On top of a servo motor's frame we need a box in which the power leads meet their receptacle. All positions are from the receptacle's upright axis and the frame's top face.

The frame is smooth for 43 mm of width and ends 24.5 mm behind the axis. It is painted, but left bare under the box. It has four M3 threads on a 31.75 mm square. Three leads of 2 mm come up through a 13 × 5.4 mm window, 16.7 mm behind the axis; an earth screw, 5 mm high, stands 13 mm to one side and 6 mm ahead. Each lead keeps a loop of slack.

The receptacle has a 41 mm square flange, a 31.75 mm barrel whose contacts reach 11 mm down, and an O-ring of 34 × 1.5. Its four screw holes lie on the same 31.75 mm square. Below lies a rubber gasket, 1.9 mm thick, to be squeezed to 1.5. The receptacle's shell must be earthed through the box. Its seat may lie up to 24.3 mm above the frame: the motor may be 146 mm high, of which the frame takes 100 and the receptacle above its seat 21.7. IP65, 8,000 a year.

The box has to conduct, seal on two faces and carry four long screws, so it is die-cast in A380, milled on both faces and painted with the contact areas masked.

It is 42 mm wide to stay on the smooth strip, and runs 22.5 mm back and 32.5 mm forward of the axis; the longer front holds the loops. Its seat lies 22.8 mm above the gasket face and so 24.3 above the frame, which is all the height there is and leaves about 13 mm between the contacts and the frame for the leads. The walls are 2.5 to 3 mm, at the front up to 3.6, and lean inward toward the top for draft.

The screws run through four pillars tied to the walls, so their load passes straight down. Each pillar ends in a bare foot, 5.4 mm across and 1.5 mm high. The feet stop the gasket's squeeze at 1.5 and touch the frame, which earths the box. The receptacle sits metal to metal on a raised pad, over its O-ring in a recess 1.15 mm deep.

CAD program (CadQuery, mm):

```python
"""Terminal box. The origin is on the receptacle's axis, at the gasket's face: 1.5 mm above the frame. y points to the rear."""

import math
import cadquery as cq

FLANGE = 100
CORD = 1.5
CORD_SEAT = 1.15
BOX_H, BOX_BULGE, BOX_R = 22, 3, 1.5
BOX_ROWS = [(0, 21, -29.5, 22.5), (BOX_H / 2, 20.75, -28.4, 22.15), (BOX_H, 20.5, -26.3, 21.8)]
PAD_H = 0.8  # the raised seat under the receptacle
BOX_WALL, PILLAR_D = 2.5, 10.2
GASKET_SET = 1.5
FOOT_D = 5.4  # a bare foot round each screw stops the gasket's squeeze and earths the box on the frame
POWER = dict(flange=41, inset=1.4, pitch=31.75, well=32.5, ring=34)
FLANGE_R = 4
STOCK = 0.5
INNER_DRAFT = 3
DEEP_DRAFT = 2
CLEARANCE = {3: 3.4, 4: 4.5, 5: 5.5}


def four(x, y):
    return [(x, y), (-x, y), (-x, -y), (x, -y)]


POWER_HOLES = four(POWER["pitch"] / 2, POWER["pitch"] / 2)


def rounded_rect(width, height, r):
    return cq.Sketch().rect(width, height).vertices().fillet(r)


def pad(shell, z, height):
    """The raised seat that a receptacle's flange is screwed down on, metal to metal."""
    side = shell["flange"] - shell["inset"]
    return (
        cq.Workplane("XY", origin=(0, 0, z))
        .placeSketch(rounded_rect(side, side, FLANGE_R))
        .extrude(height, taper=INNER_DRAFT)
    )


def ring_recess(shell):
    """The diameter of the recess for the O-ring under a receptacle."""
    return shell["ring"] + 2 * CORD + 0.2


def box_outline(height, half, front, rear, inset=0):
    """The terminal box in plan: straight sides and back, a bulged front."""
    half, front, rear = half - inset, front + inset, rear - inset
    return (
        cq.Sketch()
        .segment((half, front), (half, rear))
        .segment((half, rear), (-half, rear))
        .segment((-half, rear), (-half, front))
        .arc((-half, front), (0, front - BOX_BULGE), (half, front))
        .assemble()
        .vertices()
        .fillet(BOX_R)
        .moved(cq.Location(cq.Vector(0, 0, height)))
    )


BOX_TOP = BOX_H + PAD_H


def box_room():
    ceiling = BOX_H - BOX_WALL
    room = (
        cq.Workplane("XY")
        .placeSketch(
            box_outline(-STOCK, *BOX_ROWS[0][1:], BOX_WALL),
            box_outline(ceiling, *BOX_ROWS[-1][1:], BOX_WALL + STOCK),
        )
        .loft(ruled=True)
        .faces(">Z")
        .edges()
        .fillet(0.8)
    )
    for x, y in POWER_HOLES:  # pillars for the four long screws, tied to the walls
        out = (math.copysign(PILLAR_D / 2, x), max(math.copysign(PILLAR_D / 2, y), 0))
        pillar = (
            cq.Workplane("XY", origin=(x + out[0], y + out[1], ceiling))
            .placeSketch(rounded_rect(2 * PILLAR_D, PILLAR_D + 2 * out[1], PILLAR_D / 2 - 0.1))
            .extrude(-ceiling - STOCK, taper=DEEP_DRAFT)
        )
        room = room.cut(pillar)
    well = cq.Solid.makeCone(
        POWER["well"] / 2 + 0.3, POWER["well"] / 2, BOX_TOP + STOCK - ceiling, cq.Vector(0, 0, ceiling)
    )
    return room.union(cq.Workplane(obj=well))


def terminal_box_casting():
    return (
        cq.Workplane("XY")
        .placeSketch(box_outline(-STOCK, *BOX_ROWS[0][1:]), *[box_outline(*row) for row in BOX_ROWS[1:]])
        .loft()
        .faces(">Z")
        .edges()
        .fillet(0.6)
        .union(pad(POWER, BOX_H, PAD_H))
        .cut(box_room())
    )


# the gasket's face, and the feet
box = (
    terminal_box_casting()
    .cut(cq.Workplane("XY").circle(FLANGE / 2).extrude(-GASKET_SET))
    .union(cq.Workplane("XY").pushPoints(POWER_HOLES).circle(FOOT_D / 2).extrude(-GASKET_SET))
)

box = (
    box.copyWorkplane(cq.Workplane("XY", origin=(0, 0, BOX_TOP)))
    .circle(ring_recess(POWER) / 2)
    .cutBlind(-CORD_SEAT)
    .copyWorkplane(cq.Workplane("XY", origin=(0, 0, BOX_TOP)))
    .pushPoints(POWER_HOLES)
    .hole(CLEARANCE[3])
)

result = box
```
